- Closes the inboard side of a hub-motor wheel, turns with it, and carries one of its two bearings.
- Datum: the open face of the hub shell; distances run inboard from it. The shell is 116 mm outside with a 104 mm bore, and has six M3 threads on a 110 mm circle.
- The ball bearing, 15 × 32 × 9 mm, starts at the datum. Its outer ring turns.
- A circlip about 23 mm across is fitted to the axle from inboard, after this part.
- A magnetic ring, 72 mm inside and 84 mm outside, is glued to the inner face.
- A fixed carrier stands 13 mm inboard.
- Bearing load: 250 N radial. The motor's air gap is only 0.5 mm, so the bearing must run true to the shell's bore.
- Yearly need: 400.

Running true decides this part. A spigot 2 mm high enters the shell's 104 mm bore with 0.06 mm of play, and is turned in the same chucking as the bearing seat. At 400 a year, turning from aluminium bar also avoids a casting die.

The flange is 4 mm thick, too thin for a 9 mm bearing, so a 42 mm boss carries the seat inboard. It ends 11 mm from the datum and leaves 2 mm to the fixed carrier.

The seat is 31.98 mm, a press fit, because the outer ring turns under load and would creep in a loose one. Behind it, a 2 mm lip with a 27 mm opening stops the ring and still lets the 23 mm circlip through.

The inner face stays flat between seat and spigot for the magnetic ring. Six 3.4 mm holes take the screws.

CAD program (CadQuery, mm):

```python
"""Hub cover. z runs outboard from the tyre's middle; the datum, the shell's open face, lies at z = -19."""

import cadquery as cq

RIM_D = 116
BEARING_D = 32
BEARING_W = 9
BEARING_RELIEF = 27
BEARING_SEAT = BEARING_D - 0.02
HUB_IN = -19
HUB_WALL = 4
HUB_BOSS = 42
MAGNET_D = 104
COVER_CIRCLE, COVER_SCREWS, SPIGOT_H = 110, 6, 2
CLEAR = {2.5: 2.9, 3: 3.4, 4: 4.5, 5: 5.5, 6: 6.6, 8: 9}  # ISO 273 medium


def turned(profile):
    """A solid of revolution about z, from its corners (radius, height)."""
    return cq.Workplane("XZ").polyline(profile).close().revolve(360, (0, 0, 0), (0, 1, 0))


COVER_FACE = HUB_IN - HUB_WALL
COVER_END = HUB_IN - BEARING_W - 2
LEAD_IN = 0.5  # chamfer on bearing seat, spigot and rim
FIT = 0.06  # play of the cover's spigot
COVER_INSIDE = [(MAGNET_D / 2 - 3, HUB_IN + SPIGOT_H), (MAGNET_D / 2 - 3, HUB_IN), (BEARING_SEAT / 2 + LEAD_IN, HUB_IN), (BEARING_SEAT / 2, HUB_IN - LEAD_IN), (BEARING_SEAT / 2, HUB_IN - BEARING_W), (BEARING_RELIEF / 2, HUB_IN - BEARING_W), (BEARING_RELIEF / 2, COVER_END)]
COVER_SPIGOT = [((MAGNET_D - FIT) / 2 - LEAD_IN, HUB_IN + SPIGOT_H), ((MAGNET_D - FIT) / 2, HUB_IN + SPIGOT_H - LEAD_IN), ((MAGNET_D - FIT) / 2, HUB_IN)]
COVER_OUTSIDE = [(HUB_BOSS / 2 - 1, COVER_END), (HUB_BOSS / 2, COVER_END + 1), (HUB_BOSS / 2 + 2, COVER_FACE), (RIM_D / 2 - LEAD_IN, COVER_FACE), (RIM_D / 2, COVER_FACE + LEAD_IN), (RIM_D / 2, HUB_IN)]


def make_hub_cover():
    return (
        turned([*COVER_INSIDE, *COVER_OUTSIDE, *reversed(COVER_SPIGOT)])
        .copyWorkplane(cq.Workplane("XY", origin=(0, 0, HUB_IN)))
        .polarArray(COVER_CIRCLE / 2, 0, 360, COVER_SCREWS)
        .hole(CLEAR[3])
    )


result = make_hub_cover()
```
